- The frame closes the front of a laboratory instrument's cabinet, keeps it square and holds its front panels.
- Datum: middle of the frame's face; height 0 is the seam between upper and lower panels.
- Side panels: 517 mm apart inside. Their flanges, 267 mm apart in height, take one M4 screw at each corner, 249.5 mm from the middle and 18.5 behind the face.
- Three upper modules: M3 screws at -214, -116, -104, -6, 6 and 214 mm, at heights 5.5 and 127.5.
- Lower panel: M3 at ±214, heights -5.5 and -127.5.
- Rack ears: M4 at ±232.5, heights 38.9 and 96.1.
- A separate rail, 26 mm high, lies behind the seam and holds the nuts there.
- The front panels are earthed through their screws and this frame.
- Modules draw out forwards. Their equipment reaches 220 mm to either side and from 18 to 119 in height. Behind the lower panel, the pump must be within reach.
- Heaviest item: 1.4 kg, 70 mm behind the face, or 1 N m.
- 200 a year, no press tools.

Everything on the front hangs on this frame, and the modules' equipment must come out through it. So it is mostly opening, and its stiffness comes from folded edges.

It is one piece of 1.5 mm DC01, laser cut and folded. The face measures 514 x 266.5 mm: 1.5 mm of play at each side, and a close fit between the side panels' flanges, which its own top and bottom flanges meet. Those are 26 mm deep, to take the corner screws 18.5 mm back. The upright edges have 12 mm flanges. The full height of 267 mm would leave no room for paint: about 0.07 mm on each of the four meeting faces takes up 0.3 mm. The 0.5 mm left free takes the paint and leaves 0.2 mm of play.

Two windows of 444 x 108 mm leave a 26 mm bar at the seam, as high as the rail behind it. The modules' equipment passes with 2 mm to spare at the sides and top. Stiles of 35 mm remain for the rack screws.

Sheet of 1.5 mm is too thin for good threads, so the rim and rack holes are sized for clinch nuts. Those in the bar are plain 4.5 mm clearance holes, since the rail has the nuts. The eight rim holes are only 0.95 mm from the bend, where 3 mm, twice the sheet, is usual; if they were cut to size in the flat, folding would pull them oval, and the nuts would grip poorly. So they are cut as 3 mm pilots and opened to 4.2 mm after folding.

The frame is powder coated black after the rail is welded on. The panels' earth runs through the nuts and the corner screws, so the nuts' threads, and a ring of 10 mm diameter round each corner hole inside the flange, are masked and stay bare.

The part in FreeCAD (millimetres):

```python
"""Front frame."""

import math

import FreeCAD as App
import Part
from FreeCAD import Vector

DEPTH, WIDTH, BODY_H = 450, 520, 308
FOOT_H = 20
PAN = 19
SHEET, BEND_R = 1.5, 1.2
TRAY_TOP, DECK_Z = FOOT_H + PAN, FOOT_H + BODY_H
DECK_LIP = DECK_Z - PAN
SIDE_H, MID_Z = DECK_LIP - TRAY_TOP, (DECK_LIP + TRAY_TOP) / 2
RECESS = 8
PANEL_T = 2.5
PANEL_X = DEPTH / 2 - RECESS
FRAME_X = PANEL_X - PANEL_T  # the frame's face, from the middle of the cabinet's depth
PAINT_GAP = 0.5  # in the frame's height, for the paint on its flanges and the side panels'
FRAME_W, FRAME_H, FRAME_FLANGE, FRAME_EDGE = 514, SIDE_H - 2 * SHEET - PAINT_GAP, 26, 12
WINDOW_W, WINDOW_H = 444, 242
LEDGE_W = 18
CORNER_X, SIDE_SCREW_Y = 196, WIDTH / 2 - SHEET - LEDGE_W / 2
EDGE_LINE, MID_LINE = 7.5, 5.5  # panel screws from the top and bottom of the front opening, and from the seam between the rows
MID_RAIL_H = 26
ROW_Z = (MID_Z + DECK_LIP) / 2
MODULE_W = 110
GAUGE_SPAN, VALVE_SPAN, HT_SPAN = (-2 * MODULE_W, -MODULE_W), (-MODULE_W, 0), (0, 2 * MODULE_W)
SCREW_INSET = 6
MODULE_SCREWS_Y = [y for a, b in (GAUGE_SPAN, VALVE_SPAN, HT_SPAN) for y in (a + SCREW_INSET, b - SCREW_INSET)]
MODULE_SCREWS = [(y, z) for y in MODULE_SCREWS_Y for z in (MID_Z + MID_LINE, DECK_LIP - EDGE_LINE)]
LOWER_SCREWS_Y = (MODULE_SCREWS_Y[0], MODULE_SCREWS_Y[-1])
LOWER_SCREWS = [(y, z) for y in LOWER_SCREWS_Y for z in (TRAY_TOP + EDGE_LINE, MID_Z - MID_LINE)]
BAR_SCREWS = [(y, z) for y, z in MODULE_SCREWS + LOWER_SCREWS if abs(z - MID_Z) == MID_LINE]  # beside the seam between the rows
RIM_SCREWS = [p for p in MODULE_SCREWS + LOWER_SCREWS if p not in BAR_SCREWS]
RACK_Y, RACK_PITCH = 232.5, 57.15  # IEC 60297 holes of a 3U unit
RACK_SCREWS = [(y, ROW_Z + z) for y in (-RACK_Y, RACK_Y) for z in (-RACK_PITCH / 2, RACK_PITCH / 2)]
CLEAR = {3: 3.4, 4: 4.5, 5: 5.5, 6: 6.6}
CLINCH = {3: (4.2, 6.3), 4: (5.4, 7.9), 5: (6.4, 8.7)}  # shank and body of the clinch nuts


def oblong(u, v, radius):
    """A rectangle from u[0] to u[1] and from v[0] to v[1], as deep as the sheet."""
    block = Part.makeBox(u[1] - u[0], v[1] - v[0], SHEET, Vector(u[0], v[0], -SHEET))
    return block.makeFillet(radius, [e for e in block.Edges if abs(e.Length - SHEET) < 1e-6])


def about(size, middle=0):
    return middle - size / 2, middle + size / 2


def rounded(points, radius):
    """The edges of an open path whose right-angled corners are rounded."""
    edges, start = [], points[0]
    for a, b, c in zip(points, points[1:], points[2:]):
        before, after = (b - a).normalize(), (c - b).normalize()
        first, last = b - before * radius, b + after * radius
        middle = b + (after - before) * (radius * (1 - math.sqrt(0.5)))
        edges.append(Part.LineSegment(start, first).toShape())
        edges.append(Part.Arc(first, middle, last).toShape())
        start = last
    edges.append(Part.LineSegment(start, points[-1]).toShape())
    return edges


def folded(path, along, thick=SHEET, radius=BEND_R):
    """A folded sheet whose metal lies to the left of the path, as do its bends."""
    points = [Vector(*p) for p in path]
    normal = Vector(along).normalize()
    ways = [(b - a).normalize() for a, b in zip(points, points[1:])]
    lefts = [normal.cross(w) for w in (ways[0], *ways, ways[-1])]
    others = [p + (a + b) * (thick / (1 + a.dot(b))) for p, a, b in zip(points, lefts, lefts[1:])]
    section = Part.Wire([
        *rounded(points, radius + thick),
        Part.LineSegment(points[-1], others[-1]).toShape(),
        *rounded(others[::-1], radius),
        Part.LineSegment(others[0], points[0]).toShape(),
    ])
    return Part.Face(section).extrude(along)


def holes(places, diameter):
    """Cutters for holes right through the sheet below z = 0."""
    return [Part.makeCylinder(diameter / 2, 3 * SHEET, Vector(x, y, -2 * SHEET)) for x, y in places]


def end_frame(windows, panel_screws):
    """The folded frame with its windows, rim holes and corner holes. Its face lies on z = 0, with z forward; seen from the front, x points to the right and y upward. The seam, the brief's height 0, is at y = MID_Z, 174 mm."""
    (left, right), (low, high), bend = about(FRAME_W), about(FRAME_H, MID_Z), BEND_R + SHEET
    part = folded(
        [(left, high, -FRAME_FLANGE), (left, high, 0), (left, low, 0), (left, low, -FRAME_FLANGE)],
        Vector(FRAME_W, 0, 0),
    )
    # reliefs at the ends of the upright edges
    relief_w, relief_h = 2 * (bend + 1), WINDOW_H + 4
    part = part.cut([
        Part.makeBox(relief_w, relief_h, 2 * SHEET, Vector(x - relief_w / 2, MID_Z - relief_h / 2, -SHEET))
        for x in (left, right)
    ])
    top = MID_Z + WINDOW_H / 2
    edges = folded(
        [(right, top, -FRAME_EDGE), (right, top, 0), (left, top, 0), (left, top, -FRAME_EDGE)],
        Vector(0, -WINDOW_H, 0),
    )
    part = part.fuse(edges).removeSplitter()
    cutters = [oblong(about(WINDOW_W), heights, 3) for heights in windows]
    cutters += holes(panel_screws, CLINCH[3][0])  # cut as 3 mm pilots, and opened to this size after folding
    cutters += [
        Part.makeCylinder(CLEAR[4] / 2, FRAME_H + 2, Vector(y, low - 1, CORNER_X - FRAME_X), Vector(0, 1, 0))
        for y in (-SIDE_SCREW_Y, SIDE_SCREW_Y)
    ]
    return part.cut(cutters)


(low, high), bar = about(WINDOW_H, MID_Z), about(MID_RAIL_H, MID_Z)
part = end_frame([(low, bar[0]), (bar[1], high)], RIM_SCREWS)
part = part.cut(
    holes(BAR_SCREWS, CLEAR[4])  # their nuts sit in the middle rail
    + holes(RACK_SCREWS, CLINCH[4][0])
)

result = part.removeSplitter()
Part.show(result)
```
